A large gear and its pinion turn the peel of a forging manipulator, close to where people grease and inspect it. A flat plate covers their rear. This part closes the gap round their edges.

Datum: the gear's centre.
- Gear 636 mm outside diameter; pinion 168 mm, with its centre 390 mm above.
- The gap to close is 140 mm wide, from the carrier's rear face to the plate. That face ends 240 mm below the datum, so the lowest 78 mm of the gear are open in front.
- The plate's outline reaches 334 mm round the gear and 106 mm round the pinion.
- Two clamping bolts with sleeves of 22 mm cross the gap at 190 mm to either side and 350 mm up; they stay outside.
- Scale and grease that get in must be able to fall out below.
- It carries only its own weight, shock and a boot.
- Six a year.

One strip can follow both wheels. I take 3 mm S235, 140 mm wide and about 2.27 m long, laser-cut and rolled. It bends to 328 mm inside radius round the gear and 100 mm round the pinion, with straight runs of 316 mm tangent to both. The gear then has 10 mm of clearance and the pinion 16 mm.

The straight runs pass about 17 mm inside the sleeves, so the bolts need no notch. Both edges of the strip stay plain and straight, and one of them is welded to the plate.

At the bottom the arc runs on round the gear, and the strip's ends are butt-welded 30° to one side of the lowest point. An arc that stopped 30° short on either side and ended in 40 mm flats would leave an opening about 260 mm wide. A hand could reach the turning teeth through it, where they would stand 11 mm below the strip's ends.

Scale and old grease drop out through nine cross slots about the lowest point, 6 mm wide, 100 mm long and about 23 mm apart. Scale gets in between the plate and the turning flange, through a gap of 5 mm, so the slots are wide enough to pass it. The teeth lie at least 10 mm behind the slots, which is what ISO 13857 asks for that width.

The strip can't guard the front, where a hand can reach the teeth under the carrier. A plate on its front edge would strike the gear, as the guard is pushed on from behind. So I ask the carrier's designer for a 3 mm plate, welded under the carrier and flush with its rear face. It is 456 mm wide at the top, and its lower edge is an arc of 331 mm radius about the gear's centre. The strip's front edge meets it there as it meets the carrier above. The machine mustn't run without that plate.

The part in FreeCAD (millimetres):

```python
"""Guard band, drawn from one end of the strip and turned by 30 degrees.

The gear's centre is at (40, 331), and the pinion lies from there at 60 degrees from X toward Y. Z = 0 is the middle of the strip's width.
"""

import FreeCAD as App
import Part
from FreeCAD import Vector
from math import asin, cos, degrees, radians, sin, sqrt

MODULE = 6
PEEL_TEETH, TURN_TEETH = 104, 26
TURN_Z = MODULE * (PEEL_TEETH + TURN_TEETH) / 2
GUARD_R = 328
GUARD_TOP_R = 100
GUARD_T = 3
GUARD_W = 140
GUARD_LEAN = degrees(asin((GUARD_R - GUARD_TOP_R) / TURN_Z))
GUARD_SIDE = sqrt(TURN_Z ** 2 - (GUARD_R - GUARD_TOP_R) ** 2)
GUARD_X = 40  # the strip's start, and the gear's centre
GUARD_SEAM = 1  # root gap between the strip's ends; drawn without the weld
GUARD_PATH = [(60 + GUARD_LEAN, GUARD_R), GUARD_SIDE, (180 - 2 * GUARD_LEAN, GUARD_TOP_R), GUARD_SIDE, (120 + GUARD_LEAN - degrees(GUARD_SEAM / GUARD_R), GUARD_R)]
SLOT_W, SLOT_L = 6, 100  # let scale and grease out, and keep fingers 10 mm from the teeth
SLOTS_AT = [-120 + 4 * k for k in range(-4, 5)]  # about the lowest point, which lies opposite the pinion


def polar(radius, angle, about=Vector(0, 0, 0)):
    return about + Vector(radius * cos(radians(angle)), radius * sin(radians(angle)), 0)


def band(path, thickness):
    """The edge of a bent strip that starts along X. path: lengths of flats, and (angle, inside radius) of bends toward Y."""
    start = point = Vector(0, 0, 0)
    heading = 0
    outer, inner = [], []
    for part in path:
        if isinstance(part, tuple):
            angle, inside = part
            radius = inside + thickness
            centre = polar(radius, heading + 90, point)
            for r, edges in ((inside, inner), (radius, outer)):
                edges.append(Part.Arc(*[polar(r, heading - 90 + angle * k / 2, centre) for k in range(3)]).toShape())
            heading += angle
            point = polar(radius, heading - 90, centre)
        else:
            end = polar(part, heading, point)
            outer.append(Part.LineSegment(point, end).toShape())
            inner.append(Part.LineSegment(polar(thickness, heading + 90, point), polar(thickness, heading + 90, end)).toShape())
            point = end
    last = Part.LineSegment(point, polar(thickness, heading + 90, point)).toShape()
    first = Part.LineSegment(Vector(0, thickness, 0), start).toShape()
    return Part.Face(Part.Wire(outer + [last] + inner[::-1] + [first]))


def strip_piece(path, thickness, width):
    face = band(path, thickness)
    face.translate(Vector(0, 0, -width / 2))
    return face.extrude(Vector(0, 0, width))


def make_guard_band():
    guard = strip_piece(GUARD_PATH, GUARD_T, GUARD_W)
    guard.translate(Vector(GUARD_X, 0, 0))
    slots = []
    for angle in SLOTS_AT:
        slot = Part.makeBox(4 * GUARD_T, SLOT_W, SLOT_L, Vector(GUARD_R - 2 * GUARD_T, -SLOT_W / 2, -SLOT_L / 2))
        slot.rotate(Vector(0, 0, 0), Vector(0, 0, 1), angle)
        slot.translate(Vector(GUARD_X, GUARD_R + GUARD_T, 0))
        slots.append(slot)
    return guard.cut(slots)


result = make_guard_band()
Part.show(result)
```
